Background: this cover closes one bay of a heavy carrier's side, between a corner post and a bulkhead. Under load the post's foot swings toward the bulkhead.

Requirements, measured from the vehicle's middle and from the floor:
- Opening from 608 mm (bulkhead) to 1,820 (post, its corner rounded by 20 mm), and up to the girder's underside at 765. Keep 50 mm off the floor.
- M8 threads behind it at 633 and 1,795, heights 108 and 712.
- At worst the post moves 7.4 mm toward the bulkhead at height 108, and 1.5 mm at 712. The cover must not buckle or strain its screws.
- One person takes it off. It hangs on two pins with 10 mm spigots, at 633 and 1,795, height 560, whose 16 mm shanks rest in 20 mm holes in the frame, and has two bought grip pockets for openings of 120 x 48 mm.
- Twelve a year; no press tools. People brush past it.

A cover fixed at four corners would have to follow the frame. This one is clamped by a single screw, at the top of the bulkhead, through a 9 mm hole. The other three places have slots of 21 x 12 mm for screws with a 10 mm shoulder, which tighten on the shoulder and leave the sheet free. The slots sit 4 mm toward the cover's middle, so a screw can travel 9.5 mm that way. It needs 7.9: the post's 7.4, and 0.5 of play in the clamped screw's hole. Slots only 2 mm inward would give 7.5.

The seam at the post is 3 mm. The post's rounded corner leaves the flat sheet 12 mm, but not the folded edge: at height 50 the post moves 8.0 mm, and would push a fold of full length by 5.0. The 8 mm seam at the bulkhead can't take that up: to swing about its clamped screw the cover would have to drop by nearly 9 mm at the post, and the slots give 1. It would jam. The fold is therefore cut back by 8 mm at the post, past its bend, to a gap of 11. That leaves 3.0 mm, or 2.5 after the play.

The pin at the post still binds, as its hole in the frame is round. At its height the post moves 3.0 mm, 3.5 with the play, and a 20 mm hole gives the pin 2 mm at most to either side. The frame's designer is asked to make that hole a level slot of 28 x 20 mm: it gives 4 mm to either side, and the pin rests at the same height. The pin and its place in the cover stay as they are. Until the hole is a slot, the post strains the cover at worst.

It is 3 mm S235, laser-cut, 1,201 x 712 mm, with the lower edge folded in by 20 mm to stiffen it. At about 20 kg it needs the two pins and the two grip openings at height 638. The cut edges are broken by 0.3 mm.

CAD program (build123d, mm):

```python
"""Plain side cover. X is the distance from the vehicle's middle, here negative; Y is the height above the floor; the outer face lies on z = 0.
The notch, the window and the front cut in skirt_cover belong to other covers."""

import math
from build123d import *

CLEAR = {3: 3.4, 4: 4.5, 5: 5.5, 6: 6.6, 8: 9, 10: 11, 12: 13.5, 16: 17.5}
EDGE_BREAK = 0.3  # off the open edges of pieces too large to tumble; on laser-cut and sawn ones by hand, before painting
WIDTH, LENGTH, TOP, SKIRT = 2400, 4000, 960, 50
SIDE, END = WIDTH / 2, LENGTH / 2
DECK_T = 5
SEAM = 3
FRAME_TOP = TOP - DECK_T
POST = 180
INNER_X, INNER_Y = SIDE - POST, END - POST
PORT_D = 25
GIRDER_H = 190
GIRDER_LOW = FRAME_TOP - GIRDER_H
BAY_Y = 600
BULKHEAD_T = 8
COVER_T, COVER_RETURN, COVER_TOP = 3, 20, GIRDER_LOW - SEAM
COVER_SCREW_Z, COVER_SCREW_IN, RAISED_SCREW_Z, MIDDLE_SCREW_X = (108, 712), 25, 190, 20
COVER_PIN = (16, 22)
COVER_PIN_SPIGOT = 10
COVER_PIN_HOLE = 20
COVER_PIN_Z, MIDDLE_PIN, COVER_LIFT = 560, (50, 470), (COVER_PIN_HOLE - COVER_PIN[0]) / 2
SLIDING_SLOT, SLIDING_SLOT_IN, SLIDING_SEAM = (21, 12), 4, 8  # as the laden frame flexes, three screws travel in a side cover's slots; the seam is the one at the bulkhead
FOLD_CUT = (8, 10)  # off the cover's lower corner at the post: along the fold, and up past its bend
HAND_SLOT, HAND_SLOT_Z, END_SLOT_X, SIDE_SLOTS_Y = (120, 48, 14), 638, 505, (860, 1570)
SIDE_WINDOW, SIDE_WINDOW_AT = (220, 135, 10), (790, 685)
GUARD_NOTCH = (50, 168)
ARM_FLANGE_W = 400
ARM_FLANGE_FOOT = 200
ARM_FLANGE_LOW = 515
X = Vector(1, 0, 0)
Z = Vector(0, 0, 1)


def symmetric(half):
    """An outline from its right half."""
    return [*half, *((-x, y) for x, y in reversed(half))]


def shape(points, plane=Plane.XY):
    return plane * Face(Wire.make_polygon(points))


def holes(points, d, depth=None, on=Plane.XY):
    """Holes into a face of the piece in hand; without a depth, right through."""
    with Locations(on), Locations(*points):
        Hole(d / 2, depth)


def windows(points, width, height, radius):
    """Openings with round corners through a plate that lies in XY."""
    with BuildSketch() as cut:
        with Locations(*points):
            RectangleRounded(width, height, radius)
    extrude(cut.sketch, amount=50, both=True, mode=Mode.SUBTRACT)


def break_edges(sheet, t, size):
    """Both corners of every cut through a sheet of thickness t, but for its small holes. Size 0 leaves it as it comes off the laser."""
    across = lambda edge: edge.geom_type == GeomType.LINE and abs(edge.length - t) < 1e-4
    small_hole = lambda edge: edge.is_closed and 2 * edge.radius < PORT_D
    if size:
        cuts = [face for face in sheet.faces() if any(map(across, face.edges()))]
        chamfer([edge for face in cuts for edge in face.edges() if not across(edge) and not small_hole(edge)], size)


def folded(line, t, plane=Plane.XY, radii=None):
    """The section of a bent sheet from its middle line; inside radii are one thickness unless given."""
    line, sides = [Vector(p) for p in line], []
    ways = [(b - a).normalized() for a, b in zip(line, line[1:])]
    for out in (t / 2, -t / 2):
        start = here = line[0] + Z.cross(ways[0]) * out
        edges = []
        for k, (a, b) in enumerate(zip(ways, ways[1:])):
            hand, r = math.copysign(1, a.cross(b).Z), (radii[k] if radii else t) + t / 2
            back = r * math.tan(math.radians(a.get_angle(b)) / 2)
            first, last = line[k + 1] - a * back + Z.cross(a) * out, line[k + 1] + b * back + Z.cross(b) * out
            edges += [Edge.make_line(here, first)] if (first - here).length > 1e-6 else []
            edges.append(Edge.make_tangent_arc(first, a, last))
            here = last
        end = line[-1] + Z.cross(ways[-1]) * out
        sides.append((start, [*edges, Edge.make_line(here, end)], end))
    (a0, left, a1), (b0, right, b1) = sides
    return plane * Face(Wire([*left, Edge.make_line(a1, b1), *right, Edge.make_line(b0, a0)]))


def skirt_cover(left, right, screws, slots, pins, edge, notch=None, window=False, front=False, sliding=(), fold_end=None):
    middle = [(SKIRT + COVER_T / 2, -COVER_RETURN), (SKIRT + COVER_T / 2, -COVER_T / 2), (COVER_TOP, -COVER_T / 2)]
    with BuildPart() as cover:
        extrude(folded(middle, COVER_T, Plane.YZ.offset(left)), amount=right - left, dir=X)
        holes(screws, CLEAR[8])
        if sliding:  # each slot reaches toward the cover's middle
            with BuildSketch():
                with Locations(*((u + math.copysign(SLIDING_SLOT_IN, (left + right) / 2 - u), z) for u, z in sliding)):
                    SlotOverall(*SLIDING_SLOT)
            extrude(amount=-COVER_T, mode=Mode.SUBTRACT)
        holes(pins, COVER_PIN_SPIGOT + 0.1)
        windows([(u, HAND_SLOT_Z) for u in slots], *HAND_SLOT)
        if notch is not None:  # for the foot of the lower scanner guard
            with Locations((notch, 0)):
                Box(2 * GUARD_NOTCH[0], 2 * GUARD_NOTCH[1], 4 * COVER_RETURN, mode=Mode.SUBTRACT)
        if fold_end is not None:  # the post's foot swings toward this end of the fold
            with Locations((fold_end, SKIRT)):
                Box(2 * FOLD_CUT[0], 2 * FOLD_CUT[1], 4 * COVER_RETURN, mode=Mode.SUBTRACT)
        if window:
            windows([SIDE_WINDOW_AT], *SIDE_WINDOW)
        if front:  # it comes off past the outrigger's flange, which stays on
            clear = [(ARM_FLANGE_FOOT / 2 + SEAM, ARM_FLANGE_LOW - SEAM), (ARM_FLANGE_W / 2 + SEAM + COVER_LIFT, GIRDER_LOW)]
            extrude(shape(symmetric(clear)), amount=2 * COVER_T, both=True, mode=Mode.SUBTRACT)
        break_edges(cover, COVER_T, edge)
    return cover.part


SIDE_COVER_Y = BAY_Y + BULKHEAD_T
BULKHEAD_SCREW_Y, POST_SCREW_Y = SIDE_COVER_Y + COVER_SCREW_IN, INNER_Y - COVER_SCREW_IN
RAISED_SCREWS = (RAISED_SCREW_Z, COVER_SCREW_Z[1])
END_PINS, SIDE_PINS = [MIDDLE_PIN, (INNER_X - COVER_SCREW_IN, COVER_PIN_Z)], [(y, COVER_PIN_Z) for y in (BULKHEAD_SCREW_Y, POST_SCREW_Y)]
COVERS = {  # screws, hand slots, pins
    "Plain end cover": ([(MIDDLE_SCREW_X, COVER_SCREW_Z[0]), *((INNER_X - COVER_SCREW_IN, z) for z in COVER_SCREW_Z)], [END_SLOT_X], END_PINS),
    "Notched end cover": ([(-MIDDLE_SCREW_X, COVER_SCREW_Z[0]), *((COVER_SCREW_IN - INNER_X, z) for z in RAISED_SCREWS)], [-END_SLOT_X], [(-x, z) for x, z in END_PINS]),
    "Plain side cover": ([(-BULKHEAD_SCREW_Y, COVER_SCREW_Z[1])], [-y for y in SIDE_SLOTS_Y], [(-y, z) for y, z in SIDE_PINS]),
    "Notched side cover": ([(BULKHEAD_SCREW_Y, COVER_SCREW_Z[1])], SIDE_SLOTS_Y[1:], SIDE_PINS)}
SLIDING_SCREWS = {  # they tighten on their shoulders, with thread locker, and leave the cover free
    "Plain side cover": [(-BULKHEAD_SCREW_Y, COVER_SCREW_Z[0]), *((-POST_SCREW_Y, z) for z in COVER_SCREW_Z)],
    "Notched side cover": [(BULKHEAD_SCREW_Y, COVER_SCREW_Z[0]), *((POST_SCREW_Y, z) for z in RAISED_SCREWS)]}
edge = EDGE_BREAK

result = skirt_cover(SEAM - INNER_Y, -SIDE_COVER_Y - SLIDING_SEAM, *COVERS["Plain side cover"], edge, sliding=SLIDING_SCREWS["Plain side cover"], fold_end=SEAM - INNER_Y)
```
